Four wheels carry a gantry that rolls along steel rails at up to 10 m/min; 240 are needed a year. From the top of the rail, the fixed 25 mm axle lies 45 mm up. The rail's head is 50 mm wide with a 46 mm flat. Each wheel turns on two sealed bearings, 25 x 52 x 15 mm, whose inner rings are held 26 mm apart. The truck's side plates stand 98 mm to either side of the wheel's middle. Separate rollers steer the gantry, so the wheel takes only weight, up to 4 kN, and it runs over iron dust.

The axle's height fixes the diameter at 90 mm. I turn the wheel from C45, which can be induction hardened on the tread so that grit doesn't wear it. It needs no flange, because other rollers steer. The 56 mm width is two bearings plus the 26 mm between them, and its tread covers the rail's 46 mm flat. Line contact over that flat gives 0.418 x √(4000 x 210000 / (46 x 45)) = 266 MPa, low for hardened steel. A 46 mm bore leaves a 3 mm shoulder behind each outer ring. The seats are 0.02 mm under 52 mm for a press fit, with 0.8 mm fillets at their floors. The seats are ground first, then the tread on a mandrel in them, so the wheel runs true. The rims are chamfered 1.5 mm.

CAD program (build123d, mm):

```python
"""Wheel, from its middle, with the axle along z; the top of the rail lies 45 mm from that axis."""

from build123d import *

UP, DOWN = Rot(0, 0, 0), Rot(0, 180, 0)
FRONT, RIGHT, BACK, LEFT = (Rot(90, turn, 0) for turn in (0, 90, 180, -90))
CUT = Mode.SUBTRACT


def at(x=0, y=0, z=0, way=UP):
    return Pos(x, y, z) * way


def each(*levels):
    """Every place of the last level, in every frame of the levels before it."""
    places = [Location()]
    for level in levels:
        places = [a * b for a in places for b in (level if isinstance(level, list) else [level])]
    return places


BEARINGS = {6205: (25, 33.6, 52, 15), 6904: (20, 26, 37, 9), 608: (8, 12.5, 22, 7)}
LEAD_IN = 0.5
PRESS = 0.02
WHEEL_D, WHEEL_W, WHEEL_BORE, WHEEL_EDGE, WHEEL_FILLET = 90, 56, 46, 1.5, 0.8
WHEEL_GAP = WHEEL_W - 2 * BEARINGS[6205][3]


def boss(places, diameter, height, mode=Mode.ADD):
    with Locations(*each(places)):
        Cylinder(diameter / 2, height, align=(Align.CENTER, Align.CENTER, Align.MIN), mode=mode)


def turned(profile, places=UP, mode=Mode.ADD):
    """Revolves (radius, height) points about each place's z axis."""
    for place in each(places):
        with BuildSketch(Plane(place * FRONT)) as section:
            Polygon(*profile, align=None)
        revolve(section.sketch, Axis(place.position, Plane(place).z_dir), mode=mode)


def sleeve(inside, outside, low, high, edge=LEAD_IN):
    """A bar or tube with every edge chamfered."""
    r, big = inside / 2, outside / 2
    core = [(r + edge, high), (r, high - edge), (r, low + edge), (r + edge, low)] if inside else [(0, high), (0, low)]
    turned([(big - edge, low), (big, low + edge), (big, high - edge), (big - edge, high), *core])


def hole(places, diameter, depth):
    boss(each(places, at(z=-depth)), diameter, depth, CUT)


def lead_in(places, diameter, edge=LEAD_IN):
    turned([(0, 0), (diameter / 2 + edge, 0), (diameter / 2, -edge), (0, -edge)], places, CUT)


def seat(places, diameter, depth):
    hole(places, diameter, depth)
    lead_in(places, diameter)


_, _, outside, width = BEARINGS[6205]
with BuildPart() as part:
    sleeve(0, WHEEL_D, -WHEEL_W / 2, WHEEL_W / 2, WHEEL_EDGE)
    Hole(WHEEL_BORE / 2)
    seat([at(z=WHEEL_W / 2), at(z=-WHEEL_W / 2, way=DOWN)], outside - PRESS, width)  # N7, for 6205
    floors = part.edges().filter_by(GeomType.CIRCLE).filter_by_position(Axis.Z, -WHEEL_GAP / 2 - 1, WHEEL_GAP / 2 + 1)
    fillet(floors.sort_by(SortBy.RADIUS)[-2:], WHEEL_FILLET)

result = part.part
```
